A glass filter holder drips into this part, which seals it to a vacuum valve below.

Datum is the mouth, facing up. It takes a No. 8 rubber stopper (41 mm top, 33 mm bottom, 25 mm high) that should go in 16 mm. A glass stem 15.5 mm in diameter comes through the stopper, and its drip tip ends between 37 and 50 mm below the mouth; it must hang free. At the bottom is a taper-turned 1/4 NPT nipple, of which 10 mm screws in.

Vacuum is 80 kPa, which pulls the stopper down with about 90 N. Users take the part off with a 22 mm open spanner. The valve's lever sweeps behind it, 14 mm from the centre line, up to 14 mm above the bottom end. Water and ethanol pass through. Keep the passage at 5 mm or more. Weight matters, as the manifold is carried. Yearly quantity 3,000.

The shape is round and its bores open to the ends, so I turn it from aluminium 6061-T6 bar and anodise it. That is light and stands water and ethanol.

The seat has the stopper's own taper, 0.32 mm of diameter per mm, from 37.8 mm at the mouth. A No. 8 is 38.1 mm across at 16 mm from its small end, so it wedges over its whole depth. The seat is 19 mm long, so the stopper never bottoms.

Below it an 18 mm well reaches 58 mm down, past the lowest drip tip and 1.25 mm clear of the stem all round. The port is tapped 12.5 mm deep for the nipple and drilled on into the well. Its core is drilled 11.1 mm before tapping, the usual size for 1/4 NPT. A core of 11.7 mm would be 0.6 mm too wide and leave the thread shallow.

Outside, a 42 mm head leaves 2.1 mm of wall at the mouth. It narrows to a 24 mm shank, which saves weight and stays 2 mm clear of the lever. Two flats, 22 mm apart and 9 mm high, take the spanner at the foot. Overall height is 75 mm.

CAD program (FreeCAD, mm):

```python
"""Silver cup. Its foot stands on z = 0; the mouth, the brief's datum, faces up at z = 75."""

import math
import FreeCAD as App
import Part
from FreeCAD import Vector

NPT_D = 13.5
PORT_CORE, PORT_DEEP, PORT_SINK = 11.1, 12.5, 15  # core (7/16 in drill), tapped depth and countersink
DRILL_POINT = 118
CUP_D, CUP_L, SHANK_D, CUP_EDGE = 42, 75, 24, 0.8
SILVER_HEAD, SILVER_CONE, SILVER_BLEND = 22, 7, 5
FLATS_AF, FLATS_H = 22, 9
MOUTH_D, SEAT_L = 37.8, 19
WELL_D, WELL_FROM, WELL_L = 18, 24, 58  # room for the glass stem
NO_8_TOP = 41
NO_8_BOTTOM = 33
NO_8_H = 25
STOPPER_TAPER = (NO_8_TOP - NO_8_BOTTOM) / NO_8_H


def tan(degrees):
    return math.tan(math.radians(degrees))


def outline(points):
    """A face in the XZ plane from corners (x, z) or (x, z, radius)."""
    corners = [Vector(p[0], 0, p[1]) for p in points]
    count = len(corners)
    starts, ends, arcs = [], [], []
    for i, p in enumerate(points):
        corner = corners[i]
        if len(p) == 3:
            radius = p[2]
            back = (corners[i - 1] - corner).normalize()
            ahead = (corners[(i + 1) % count] - corner).normalize()
            half = back.getAngle(ahead) / 2
            reach = radius / math.tan(half)
            start, end = corner + back * reach, corner + ahead * reach
            middle = corner + (back + ahead).normalize() * (radius / math.sin(half) - radius)
            arcs.append(Part.Arc(start, middle, end).toShape())
        else:
            start = end = corner
            arcs.append(None)
        starts.append(start)
        ends.append(end)

    edges = []
    for i in range(count):
        if arcs[i]:
            edges.append(arcs[i])
        edges.append(Part.LineSegment(ends[i], starts[(i + 1) % count]).toShape())
    return Part.Face(Part.Wire(edges))


def turned(points):
    """A solid of revolution about z from corners (r, z) or (r, z, radius)."""
    return outline(points).revolve(Vector(0, 0, 0), Vector(0, 0, 1), 360)


def drilled(d, depth):
    """The room that a twist drill leaves, from z = 0 downward."""
    return turned([(0, 0), (0, -depth - d / 2 / tan(DRILL_POINT / 2)), (d / 2, -depth), (d / 2, 0)])


def npt_port(depth):
    """The room of a countersunk port for 1/4 NPT that is drilled to depth, from z = 0 downward."""
    r, sink = NPT_D / 2, PORT_SINK / 2
    tapped = turned([(0, 0), (0, -PORT_DEEP), (r, -PORT_DEEP), (r, r - sink), (sink, 0)])
    return drilled(PORT_CORE, depth).fuse(tapped).removeSplitter()


def cup_outside(head, cone, blend):
    """(r, z) from the foot to the mouth."""
    return [(SHANK_D / 2 - CUP_EDGE, 0), (SHANK_D / 2, CUP_EDGE), (SHANK_D / 2, CUP_L - head - cone, blend), (CUP_D / 2, CUP_L - head, blend),
            (CUP_D / 2, CUP_L - CUP_EDGE), (CUP_D / 2 - CUP_EDGE, CUP_L)]


def cup_seat():
    """(r, z) from the mouth to the well."""
    return [(MOUTH_D / 2, CUP_L, CUP_EDGE), ((MOUTH_D - STOPPER_TAPER * SEAT_L) / 2, CUP_L - SEAT_L), (WELL_D / 2, CUP_L - WELL_FROM)]


head = SILVER_HEAD
cone = SILVER_CONE
blend = SILVER_BLEND
flats = True

cup = turned([(0, 0), *cup_outside(head, cone, blend), *cup_seat(), (0, CUP_L - WELL_FROM)])
cup = cup.cut(drilled(WELL_D, WELL_L).translated(Vector(0, 0, CUP_L)))
cup = cup.cut(npt_port(CUP_L - WELL_L).rotated(Vector(0, 0, 0), Vector(1, 0, 0), 180))
if flats:
    for x in (-FLATS_AF / 2 - SHANK_D, FLATS_AF / 2):
        cup = cup.cut(Part.makeBox(SHANK_D, SHANK_D, FLATS_H, Vector(x, -SHANK_D / 2, 0)))

result = cup.removeSplitter()
Part.show(result)
```
